Both ends of an open HTD 3M belt, 15 mm wide, meet under the clamp of a robot's carriage. Please design the piece they lie on, teeth down.

Take x along the belt from the joint, y across from the belt's middle, z = 0 at the root of the belt's teeth. The clamp above covers x ±18.5 and y −19 to 8, comes down to z = 0 with a heel at y = −19 to −14, and has M3 threads at x = ±13.5, y = −10.5; screws come from below.

The carriage is at y = −19, a fixed wall at y = 9, and the belt's return run lies 18 mm below. The drive pulls up to 157 N on either end, reversing all day. 300 a year.

The pull should go through the belt's teeth and not through friction, so the jaw has a groove for each tooth. I give each end six teeth: 157 / 6 = 26 N a tooth. The land between two grooves is 1 mm wide at its top, so it sees 26 / (15 × 1) = 1.7 MPa in shear.

Twelve grooves at 3 mm pitch make the jaw 37 mm long, the same as the clamp. Each is 2 mm wide and 1.3 deep with a round bottom, and runs right across, so a small cutter mills it in a straight pass. The material is 6061 flat bar.

The jaw is 24 mm wide, from y = −16 to 8: under the clamp's heel on one side and 1 mm clear of the wall on the other. It is 6 mm thick, which leaves 4.7 mm under the grooves and about 11 mm of air over the teeth of the belt's return run for the screw heads. The two holes are plain 3.4 mm, since the threads are in the clamp.

The part in build123d (millimetres):

```python
"""X belt jaw."""

from collections import namedtuple
from functools import cache
from build123d import *

clearances = {3: 3.4, 4: 4.5, 5: 5.5, 6: 6.6}
belt_pitch = 3
belt_t = 1.3
jaw_groove = 2
jaw_teeth = 6
clamp_l = 2 * jaw_teeth * belt_pitch + 1
clamp_ys = (-16, 8)
jaw_t = 6
clamp_screws = 27
clamp_screw_y = -10.5
Z = Vector(0, 0, 1)
CUT = Mode.SUBTRACT
UP = (Align.CENTER, Align.CENTER, Align.MIN)


def both(half, about=0):
    return about - half, about + half


def middle(pair):
    return (pair[0] + pair[1]) / 2


def row(count, pitch, about=0):
    return [about + pitch * (k - (count - 1) / 2) for k in range(count)]


def grid(xs, ys, zs):
    """Every point of these x, y and z; a single number stands for itself."""
    xs, ys, zs = ([v] if isinstance(v, (int, float)) else v for v in (xs, ys, zs))
    return [Vector(x, y, z) for x in xs for y in ys for z in zs]


def frame(origin, z_dir, x_dir=None):
    return Location(Plane(origin=origin, z_dir=z_dir, x_dir=x_dir))


def block(xs, ys, zs, mode=Mode.ADD):
    with Locations((middle(xs), middle(ys), middle(zs))):
        Box(*(abs(b - a) for a, b in (xs, ys, zs)), mode=mode)


def pins(spots, way, d, length, mode=Mode.ADD):
    with Locations(*[frame(s, way) for s in spots]):
        Cylinder(d / 2, length, align=UP, mode=mode)


Drilling = namedtuple("Drilling", "kind at way d depth through head sink")
hole_table = []                                 # every hole of the piece, as its drawing lists them


def holes(kind, spots, way, d, depth, through=True, head=0, sink=0):
    pins(spots, way, d, depth, CUT)
    hole_table.extend(Drilling(kind, Vector(s), way, d, depth, through, head, sink) for s in spots)


def drilled(spots, way, d, depth, through=True):
    holes("drill", spots, way, d, depth, through)


def cleared(spots, way, size, depth):
    drilled(spots, way, clearances[size], depth)


jaw_holes = grid(both(clamp_screws / 2), clamp_screw_y, 0)
jaw_grooves = row(2 * jaw_teeth, belt_pitch)


def belt_jaw():
    """Takes both of the belt's ends from below, each by six HTD 3M teeth."""
    block(both(clamp_l / 2), clamp_ys, (-jaw_t, 0))
    with BuildSketch(Plane.XZ) as grooves:
        with Locations(*[(x, 0) for x in jaw_grooves]):
            SlotOverall(2 * belt_t, jaw_groove, rotation=90)
    extrude(grooves.sketch, clamp_l, both=True, mode=CUT)


@cache
def make_x_belt_jaw():
    with BuildPart() as jaw:
        belt_jaw()
        cleared(jaw_holes, -Z, 3, jaw_t)
    return jaw.part


result = make_x_belt_jaw()
```
